The shell of a pool robot has narrow slots near its top, through which trapped air leaves when it is put in the water. With the pump on, the same slots would let in water that bypasses the floor inlets (3,640 mm² in all). This part, inside the shell on the right, prevents most of that.

Coordinates: x toward the tail, y to the right, z up from the pool's floor.
- The slots run from x = -161 to -44, at z = 139 to 145, and cut the shell from y = 77 outward.
- The shell's inside is a curved surface, supplied as a file.
- Two bosses face down at z = 134.8, at (-85, 70) and (-135, 70), for 2.9 mm screws.
- A wheel well begins at y = 105.
- 4.5 litres of air must escape here within 20 s, at 1 kPa.
- Leakage: under 3% of the inlet area.
- 20,000 a year, wet and chlorinated.

Air needs far less opening than water, so a trough with a narrow gap round its rim serves both demands as long as that gap is dry. It lies under all the slots, from x = -164 to -40, and its walls rise to follow the shell's inside 0.15 mm below it.

The rim is about 290 mm long: 290 x 0.15 = 44 mm², or 1.2% of the inlets. At 1 kPa air passes it at some 40 m/s, and with a flow factor of 0.6 that is about 1 litre a second, so 4.5 litres need about 5 s through a dry gap.

A wet gap is another matter. Surface tension lets water in a 0.15 mm slit hold back up to 2 x 0.072 / 0.00015 = 960 Pa, nearly the whole 1 kPa, so with the gap alone air may stay under the shell. The inner wall therefore has a notch in the rim, 5 mm wide and 3 mm deep, midway between the ears (x = -110). Water holds back less than 100 Pa there, and the notch's 15 mm² alone pass the 4.5 litres in about 13 s. The leakage becomes 44 + 15 = 59 mm², or 1.6% of the inlets.

That rim follows a free-form surface, which moulding in ABS repeats for nothing. The floor is 1.8 mm thick, as are the walls at their foot, and the walls have 0.75° of draft, so the trough leaves a plain two-part mould. Two ears reach inward from the floor to the bosses, with 3.3 mm holes for the screws. The outer edge stops at y = 101, clear of the wheel well.

The model, in build123d:

```python
"""Right slot cover. A trough under the air slot: air escapes over its rim, but the pump draws little water past the inlets"""

import math
from bisect import bisect
from functools import cache
from itertools import accumulate
from build123d import *

WALL = 2.5
SEAM_Z = 61
SLOT_COVER = [(-164, 74.5), (-40, 74.5), (-40, 87), (-70, 90), (-140, 90), (-152, 101), (-164, 101)]
SLOT_COVER_Z, SLOT_COVER_T, SLOT_COVER_GAP, SLOT_COVER_SCREWS = 133, 1.8, 0.15, [(-85, 70), (-135, 70)]
NOTCH_X, NOTCH_W, NOTCH_Z = -110, 5, 142.8  # its floor lies 3 under the rim: air passes here when water blocks the narrow gap
CLEAR = 3.3
DECK = [
    [(-212, 15, 56), (-210, 42, 56), (-208, 57, 56), (-209, 65, 56), (-217, 74, 56), (-218, 78, 56), (-217, 88, 56), (-216, 112, 56), (-213, 150, 56)],
    [(-209, 15, 75), (-207, 42, 75), (-205, 56, 75), (-206, 64, 75), (-216, 73, 76), (-217, 77, 76), (-216, 87, 76), (-215, 112, 76), (-211, 150, 74)],
    [(-198, 15, 96), (-197, 41, 96), (-194, 55, 95), (-195, 63, 96), (-209, 72, 98), (-210, 76, 99), (-210, 86, 99), (-210, 112, 99), (-205, 150, 96)],
    [(-183, 15, 118), (-182, 40, 117), (-179, 53, 113), (-181, 61, 115), (-194, 70, 121), (-195, 74, 122), (-195, 85, 122), (-195, 112, 121), (-186, 150, 112)],
    [(-166, 15, 134), (-165, 39, 131), (-163, 51, 128), (-165, 59, 130), (-175, 68, 138), (-176, 72, 139), (-176, 84, 139), (-176, 112, 137), (-170, 150, 124)],
    [(-146, 15, 146), (-146, 38, 143), (-145, 50, 140), (-146, 58, 141), (-152, 66, 148), (-153, 71, 149), (-153, 84, 148), (-153, 112, 146), (-150, 150, 134)],
    [(-122, 15, 155), (-122, 38, 151), (-122, 50, 148), (-122, 58, 147), (-123, 66, 149), (-123, 72, 149), (-123, 84, 148), (-123, 112, 146), (-123, 150, 136)],
    [(-85, 15, 155), (-85, 38, 152), (-85, 52, 150), (-85, 61, 148), (-85, 69, 148), (-85, 76, 148), (-85, 85, 147), (-85, 112, 144), (-85, 150, 134)],
    [(-35, 15, 151), (-35, 40, 150), (-35, 55, 149), (-35, 65, 148), (-35, 73, 147), (-35, 80, 146), (-35, 87, 144), (-35, 110, 139), (-35, 150, 128)],
    [(25, 15, 151), (25, 42, 150), (25, 58, 149), (25, 68, 148), (25, 76, 147), (25, 82, 146), (25, 89, 144), (25, 108, 139), (25, 150, 128)],
    [(85, 15, 152), (85, 42, 151), (85, 60, 150), (85, 70, 149), (85, 77, 148), (85, 83, 146), (85, 90, 144), (85, 108, 140), (85, 150, 129)],
    [(128, 15, 151), (128, 42, 151), (128, 60, 150), (128, 71, 150), (128, 78, 150), (128, 84, 149), (128, 91, 147), (128, 108, 142), (128, 150, 131)],
    [(157, 15, 147), (157, 42, 146), (157, 60, 145), (157, 72, 144), (157, 79, 144), (157, 85, 146), (157, 92, 144), (157, 108, 141), (157, 150, 131)],
    [(180, 15, 138), (179, 42, 137), (178, 60, 136), (177, 73, 135), (177, 80, 134), (179, 86, 137), (179, 93, 136), (179, 110, 134), (175, 150, 126)],
    [(198, 15, 121), (197, 42, 121), (195, 60, 119), (193, 74, 118), (192, 82, 118), (195, 88, 120), (195, 95, 119), (195, 110, 119), (190, 150, 112)],
    [(208, 15, 99), (208, 42, 99), (205, 60, 98), (203, 76, 97), (202, 84, 97), (206, 90, 98), (206, 97, 98), (206, 110, 98), (202, 150, 96)],
    [(212, 15, 85), (211, 42, 84), (209, 61, 83), (207, 78, 81), (206, 86, 80), (210, 92, 81), (210, 98, 81), (210, 110, 81), (207, 150, 81)],
    [(213, 15, 80), (212, 42, 79), (210, 61, 77), (208, 78, 75), (207, 86, 74), (211, 92, 75), (211, 98, 75), (211, 110, 75), (208, 150, 75)],
    [(217, 15, 75), (216, 42, 74), (215, 61, 72), (213, 78, 70), (212, 86, 69), (212, 92, 69), (212, 98, 69), (212, 110, 69), (209, 150, 69)],
    [(218, 15, 56), (217, 42, 56), (216, 61, 56), (215, 78, 56), (214, 86, 56), (214, 92, 56), (214, 98, 56), (213, 110, 56), (210, 150, 56)],
]
FLANK = {
    54: [(-240, 130), (-160, 133), (-91, 133), (-54, 129), (-50, 128), (-47, 124), (-37, 109), (-27, 102), (-12, 102), (34, 102), (47, 103), (58, 110), (88, 136), (94, 138), (165, 138), (240, 136)],
    80: [(-240, 128), (-160, 132), (-93, 132), (-55, 128), (-51, 127), (-48, 123), (-38, 108), (-28, 101), (-13, 101), (36, 101), (51, 102), (63, 110), (92, 135), (98, 137), (165, 137), (240, 134)],
    104: [(-240, 126), (-162, 131), (-98, 131), (-62, 127), (-58, 126), (-54, 122), (-41, 106), (-30, 99), (-15, 99), (40, 99), (59, 100), (73, 108), (104, 134), (110, 136), (165, 136), (240, 132)],
    124: [(-240, 124), (-165, 129), (-112, 130), (-82, 126), (-77, 125), (-71, 121), (-47, 102), (-34, 96), (-18, 96), (45, 96), (69, 98), (85, 106), (121, 133), (128, 135), (168, 135), (240, 130)],
    134: [(-240, 122), (-170, 128), (-130, 129), (-104, 126), (-98, 125), (-90, 120), (-54, 98), (-39, 94), (-20, 94), (48, 94), (75, 96), (93, 104), (127, 131), (134, 134), (170, 134), (240, 129)],
    142: [(-240, 116), (-180, 121), (-150, 122), (-130, 121), (-122, 119), (-108, 112), (-60, 93), (-43, 90), (-22, 89), (50, 89), (79, 92), (98, 100), (132, 126), (140, 131), (175, 131), (240, 126)],
    162: [(-240, 92), (-195, 96), (-172, 96), (-156, 95), (-146, 93), (-130, 86), (-70, 68), (-50, 65), (-25, 63), (55, 64), (87, 67), (108, 76), (142, 106), (151, 112), (185, 113), (240, 109)],
}
DOME = [
    [(-133, 8, 146), (-132, 18, 145), (-131, 28, 144), (-129, 35, 143), (-127, 40, 142), (-124, 45, 141), (-120, 50, 140)],
    [(-124, 7, 154), (-123, 16, 153), (-122, 25, 152), (-121, 31, 152), (-120, 36, 151), (-118, 40, 150), (-114, 51, 143)],
    [(-122, 7, 163), (-121, 15, 163), (-120, 23, 163), (-118, 29, 163), (-115, 35, 162), (-112, 42, 151), (-108, 54, 143)],
    [(-115, 7, 163), (-114, 16, 163), (-113, 25, 163), (-111, 33, 165), (-108, 39, 164), (-105, 46, 150), (-102, 57, 143)],
    [(-90, 9, 167), (-90, 24, 167), (-90, 34, 166), (-89, 42, 170), (-88, 48, 169), (-87, 54, 149), (-86, 66, 143)],
    [(-55, 12, 174), (-55, 30, 174), (-55, 43, 173), (-55, 52, 179), (-55, 58, 177), (-55, 63, 148), (-55, 75, 143)],
    [(-5, 13, 182), (-5, 34, 181), (-5, 50, 180), (-5, 60, 186), (-5, 66, 184), (-5, 71, 148), (-5, 83, 142)],
    [(48, 14, 180), (48, 37, 179), (48, 55, 178), (48, 65, 185), (48, 71, 183), (48, 76, 148), (48, 86, 142)],
    [(90, 14, 169), (90, 38, 168), (90, 58, 167), (90, 68, 174), (90, 74, 172), (90, 78, 149), (90, 88, 142)],
    [(116, 14, 155), (116, 38, 155), (116, 59, 155), (116, 69, 160), (116, 76, 158), (116, 80, 149), (116, 90, 143)],
    [(138, 14, 142), (138, 38, 142), (138, 59, 142), (138, 69, 143), (138, 76, 143), (138, 82, 141), (138, 91, 139)],
]
HOLLOW = [
    [(96, 14, 173), (96, 38, 173), (96, 50, 173), (96, 56, 175), (96, 60, 184)],
    [(108, 14, 158), (108, 38, 158), (108, 50, 158), (108, 55, 160), (108, 59, 176)],
    [(128, 14, 143), (128, 38, 143), (128, 49, 143), (128, 54, 145), (128, 59, 166)],
    [(148, 14, 133), (148, 36, 133), (148, 47, 133), (148, 52, 135), (148, 57, 160)],
    [(162, 14, 129), (162, 34, 129), (161, 44, 129), (161, 49, 131), (163, 55, 158)],
    [(168, 14, 130), (167, 34, 130), (166, 44, 130), (166, 48, 134), (169, 54, 158)],
    [(174, 14, 158), (174, 34, 158), (173, 44, 158), (173, 49, 159), (174, 53, 163)],
]
SCOOP = [
    [(-154, 74, 166), (-161, 83, 164), (-167, 92, 162), (-174, 104, 160), (-180, 122, 159), (-186, 150, 158)],
    [(-147, 75, 164), (-151, 86, 141), (-157, 92, 138), (-163, 104, 137), (-168, 122, 138), (-173, 150, 139)],
    [(-140, 75, 164), (-142, 83, 140), (-146, 90, 139), (-152, 104, 138), (-157, 122, 139), (-162, 150, 140)],
    [(-118, 75, 164), (-118, 82, 139), (-118, 89, 139), (-120, 104, 139), (-122, 122, 139), (-124, 150, 139)],
    [(-76, 77, 164), (-76, 84, 140), (-76, 90, 139), (-76, 104, 139), (-76, 122, 139), (-76, 150, 139)],
    [(-42, 79, 164), (-42, 86, 142), (-42, 91, 141), (-42, 104, 141), (-42, 122, 141), (-42, 150, 141)],
    [(-15, 81, 168), (-15, 88, 150), (-15, 93, 149), (-15, 104, 149), (-15, 122, 149), (-15, 150, 149)],
]


def levels(table):
    return [[(x, y, z) for x, y in row] for z, row in table.items()]


def both_sides(rows):
    return [[(x, -y, z) for x, y, z in row[::-1]] + row for row in rows]


def rounded_off(points, steps=24):
    """Points on the smooth curve that rounds the corners of a control polygon."""
    joints = [points[0], *((a + b) / 2 for a, b in zip(points[1:-2], points[2:-1])), points[-1]]
    shares = [k / steps for k in range(steps)]
    return [a * (1 - t) ** 2 + c * 2 * t * (1 - t) + b * t * t for a, c, b in zip(joints, points[1:], joints[1:]) for t in shares] + [points[-1]]


def evenly(rows, count):
    """Rows at even steps: a loft through uneven sections bulges."""
    run = [0, *accumulate(sum((q - p).length for p, q in zip(a, b)) for a, b in zip(rows, rows[1:]))]
    spots = [(bisect(run, s := run[-1] * k / count) - 1, s) for k in range(count)]
    return [[p + (q - p) * ((s - run[i]) / (run[i + 1] - run[i])) for p, q in zip(rows[i], rows[i + 1])] for i, s in spots] + [rows[-1]]


def backed(rows, depth, way, count=32):
    """The solid behind a styled face: the face is sunk by depth, lofted through its rows and extruded along way."""
    net, way = [[Vector(p) for p in row] for row in rows], Vector(way)
    facets = {(i, j): (net[i + 1][j + 1] - net[i][j]).cross(net[i][j + 1] - net[i + 1][j]).normalized() for i in range(len(net) - 1) for j in range(len(net[0]) - 1)}

    def sunk(i, j):
        near = [facets[key] for key in ((i - 1, j - 1), (i - 1, j), (i, j - 1), (i, j)) if key in facets]
        normal = sum(near, Vector()) / len(near)
        return net[i][j] + normal * math.copysign(1, normal.dot(way)) * depth / normal.length ** 2

    lines = [rounded_off([sunk(i, j) for i in range(len(net))]) for j in range(len(net[0]))]
    knots = [0, 0, *range(len(lines) - 1), len(lines) - 2, len(lines) - 2]
    face = Shell.make_loft([Wire(Edge.make_bspline(row, knots, 2)) for row in evenly(list(zip(*lines)), count)]).face()
    return Solid.extrude(face, way)


def pair(shape):
    return [shape, shape.mirror(Plane.XZ)]


@cache
def flank(depth):
    return backed(levels(FLANK), depth, (0, -300, 0))


@cache
def scoop(depth):
    return backed(SCOOP, -depth, (0, 0, 60))


@cache
def dome(depth):
    return backed(both_sides(DOME), depth, (0, 0, -50), 64)


@cache
def deck(depth):
    return backed(both_sides(DECK), depth, (0, 0, -120), 90)


@cache
def shell_form(depth):
    """The solid shape of the shell, depth under its skin."""
    with BuildPart() as form:
        add(deck(depth))
        split(bisect_by=Plane.XY.offset(SEAM_Z - (depth > 0)))
        for side in pair(flank(depth)):
            add(side, mode=Mode.INTERSECT)
        add(dome(depth))
        add(backed(both_sides(HOLLOW), -depth, (0, 0, 60)), mode=Mode.SUBTRACT)
        add(pair(scoop(depth)), mode=Mode.SUBTRACT)
    return form.part.solid()


def peg(d, tip, root, draft=0.0):
    """A round boss, pin or hole: d across at its tip, growing toward its root by the draft."""
    way = Vector(root) - Vector(tip)
    grown = way.length * math.tan(math.radians(draft))
    plane = Plane(tip, z_dir=way)
    return Solid.make_cone(d / 2, d / 2 + grown, way.length, plane) if draft else Solid.make_cylinder(d / 2, way.length, plane)


def pad(x0, x1, y0, y1, z0, z1, draft=1.0, r=0.0):
    """A block with these sizes at z0, which narrows toward z1 by the draft (or widens, if that is negative)."""
    if draft < 0:
        g = abs(z1 - z0) * math.tan(math.radians(-draft))
        return pad(min(x0, x1) - g, max(x0, x1) + g, min(y0, y1) - g, max(y0, y1) + g, z1, z0, -draft, r and r + g)
    with BuildPart() as part:
        with BuildSketch(Plane(((x0 + x1) / 2, (y0 + y1) / 2, z0), x_dir=(1, 0, 0), z_dir=(0, 0, z1 - z0))):
            RectangleRounded(abs(x1 - x0), abs(y1 - y0), r) if r else Rectangle(abs(x1 - x0), abs(y1 - y0))
        extrude(amount=abs(z1 - z0), taper=draft)
    return part.part.solid()


def outline(points, r=0.0):
    """A flat face with these corners, rounded to r."""
    with BuildSketch() as sketch:
        Polygon(*(points if sum(a[0] * b[1] - a[1] * b[0] for a, b in zip(points, [*points[1:], points[0]])) > 0 else points[::-1]), align=None)
        if r:
            fillet(sketch.vertices(), r)
    return sketch.sketch.face()


floor, plan = SLOT_COVER_Z + SLOT_COVER_T, outline(SLOT_COVER, 3)
with BuildPart() as cover:
    extrude(Pos(0, 0, SLOT_COVER_Z) * plan, 16, taper=0.75)
    with BuildSketch(Plane.XY.offset(floor)):
        add(plan)
        offset(amount=-SLOT_COVER_T)
    extrude(amount=16, taper=-0.75, mode=Mode.SUBTRACT)
    add(Pos(0, 0, -SLOT_COVER_GAP) * shell_form(WALL), mode=Mode.INTERSECT)
    add(pad(NOTCH_X - NOTCH_W / 2, NOTCH_X + NOTCH_W / 2, SLOT_COVER[0][1] - 1, SLOT_COVER[0][1] + SLOT_COVER_T + 1, NOTCH_Z, NOTCH_Z + 5, -1), mode=Mode.SUBTRACT)
    for x, y in SLOT_COVER_SCREWS:
        add(pad(x - 5, x + 5, y - 4.5, SLOT_COVER[0][1] + 1.2, SLOT_COVER_Z, floor, 1, 1))
        add(peg(CLEAR, (x, y, SLOT_COVER_Z), (x, y, floor)), mode=Mode.SUBTRACT)

result = cover.part
```
